Guide a steel piston along an anodised 23 mm bore, greased, at up to 0.5 m/s without pause. x = 0 is the part's rear end; a magnet sits just behind it.

The piston offers an 18.9 mm seat up to a flange at x = 11.9. That flange is 3 mm thick and has two flats 19.2 mm apart. The bore has two keyways, left and right, 8 mm wide and 14.3 mm out from the axis. Until the slide is complete, your part alone keeps the piston from turning, against 0.135 Nm.

The bore's wall is broken by 6 mm cross holes that the part must ride over. At home a 3 mm air hole from above opens at x = 1.3, 9.5 mm to the right of the axis seen from the rear, and must stay open; air also has to pass from end to end. The part may reach 75 °C. We need 3,000 a year.

A plastic ring with keys and air channels is a moulding, and acetal slides well on anodised aluminium. Draft would spoil the fit, so band and bore are turned after moulding, in one chucking.

The band is 22.8 mm across. From 20 to 75 °C it grows by 22.8 × 110e-6 × 55 = 0.14 mm, which the 0.2 mm of play can take. It keeps its full diameter for 7.6 mm, more than the 6 mm holes, and has a ramp at each end.

Two keys, 7.7 mm wide, reach 13.9 mm from the axis. Against 0.135 Nm each carries about 5 N. Tabs 2.6 mm long run on from them over the piston's flats, with 0.1 mm of room a side.

Channels 4 mm wide along the keys let air pass. Two opposite flutes keep the air hole open, whichever way up the ring is fitted.

The part in CadQuery (millimetres):

```python
"""Glide ring."""

import math
import cadquery as cq

DRAFT, BLEND = 0.7, 0.5                     # on mouldings: degrees, and inside radius
BODY = 32
BORE_D = 23
PORT_AT = (24, -9.5)                        # the air hole: x from the housing's rear face (1.3 from the ring's), and y
PISTON_SEAT_D = 18.9
GLIDE_D, GLIDE_BORE, GLIDE_L = 22.8, PISTON_SEAT_D, 11.9            # band and bore are turned: a push fit on the piston, and room in the housing to grow when hot
GLIDE_BAND_L, GLIDE_NECK_D, GLIDE_RAMP = 9, 22.4, 0.7               # the band is longer than the cross holes are wide, and has a ramp at each end
GLIDE_KEY_X, GLIDE_STOCK = 9.3, 0.6         # the keys' turned rear face, and turning stock on the diameters
GLIDE_KEY_W, GLIDE_KEY_Y, GLIDE_AIR_W, GLIDE_AIR_Y = 7.7, 13.9, 4, 11.3
GLIDE_BAND = [(0, GLIDE_NECK_D), (GLIDE_RAMP, GLIDE_D), (GLIDE_BAND_L - GLIDE_RAMP, GLIDE_D), (GLIDE_BAND_L, GLIDE_NECK_D), (GLIDE_KEY_X, GLIDE_NECK_D)]
FLUTE_R, FLUTE_DEPTH = 2.5, 0.5
FLUTE_ANGLE = math.degrees(math.acos(2 * PORT_AT[1] / BORE_D))
GLIDE_TAB_L, GLIDE_TAB_W, GLIDE_TAB_Y = 2.6, 8.8, 9.7

KEY_L = GLIDE_L + GLIDE_TAB_L - GLIDE_BAND_L
SLOPE = math.tan(math.radians(DRAFT))


def across(x):
    """The plane square to the axis at x, looking forward; its own x and y are y and z."""
    return cq.Workplane("YZ", origin=(x, 0, 0))


def round_piece(points):
    """A round piece about the x axis, from the (x, diameter) corners of half its section."""
    return (
        cq.Workplane("XZ")
        .polyline([(x, d / 2) for x, d in points])
        .close()
        .revolve(360, (0, 0, 0), (1, 0, 0))
    )


def flutes():
    """Retracted, the glide ring lies under the air port: a flute keeps it open, whichever way up the ring is fitted."""
    flute = round_piece([
        (0, 0),
        (0, 2 * (FLUTE_R + GLIDE_BAND_L * SLOPE)),
        (GLIDE_BAND_L, 2 * FLUTE_R),
        (GLIDE_BAND_L + KEY_L, 2 * (FLUTE_R + KEY_L * SLOPE)),
        (GLIDE_BAND_L + KEY_L, 0),
    ]).translate((0, GLIDE_NECK_D / 2 - FLUTE_DEPTH + FLUTE_R, 0))
    first = flute.rotate((0, 0, 0), (1, 0, 0), FLUTE_ANGLE)
    return first.union(first.rotate((0, 0, 0), (1, 0, 0), 180))


def key_section(inset):
    """The neck with its two keys and their air channels, drawn in by the draft's inset."""
    neck_corners = cq.selectors.BoxSelector(
        (-GLIDE_AIR_Y, -GLIDE_KEY_W, -1), (GLIDE_AIR_Y, GLIDE_KEY_W, 1)
    )
    channel_corners = cq.selectors.BoxSelector(
        (-GLIDE_KEY_Y + 1, -0.75 * GLIDE_AIR_W, -1), (GLIDE_KEY_Y - 1, 0.75 * GLIDE_AIR_W, 1)
    )
    return (
        cq.Sketch()
        .circle(GLIDE_NECK_D / 2 - inset)
        .rect(2 * (GLIDE_KEY_Y - inset), GLIDE_KEY_W - 2 * inset)
        .clean()
        .vertices(neck_corners)
        .fillet(BLEND + inset)
        .reset()
        .push([(-GLIDE_KEY_Y, 0), (GLIDE_KEY_Y, 0)])
        .rect(2 * (GLIDE_KEY_Y - GLIDE_AIR_Y + inset), GLIDE_AIR_W + 2 * inset, mode="s")
        .reset()
        .vertices(channel_corners)
        .fillet(2 * BLEND + inset)
        .reset()
    )


ring = across(GLIDE_BAND_L).circle((GLIDE_D + GLIDE_STOCK) / 2).extrude(-GLIDE_BAND_L)

# Two keys hold the piston against turning until the slide is complete; air passes along their channels
keys = (
    across(GLIDE_BAND_L)
    .placeSketch(key_section(0), key_section(KEY_L * SLOPE).moved(cq.Location((0, 0, KEY_L))))
    .loft(ruled=True)
)
ring = ring.union(keys).cut(flutes())

# The keys run on over the piston's flats
tab_y = (GLIDE_KEY_Y + GLIDE_TAB_Y) / 2
ring = ring.cut(
    across(GLIDE_L)
    .circle(BODY / 2)
    .pushPoints([(-tab_y, 0), (tab_y, 0)])
    .rect(GLIDE_KEY_Y - GLIDE_TAB_Y, GLIDE_TAB_W)
    .extrude(GLIDE_TAB_L)
)

# Band and bore are turned true, without draft
ring = ring.cut(round_piece([*GLIDE_BAND, (GLIDE_KEY_X, BODY), (0, BODY)]))
ring = ring.cut(across(0).circle(GLIDE_BORE / 2).extrude(GLIDE_L))

result = ring
```
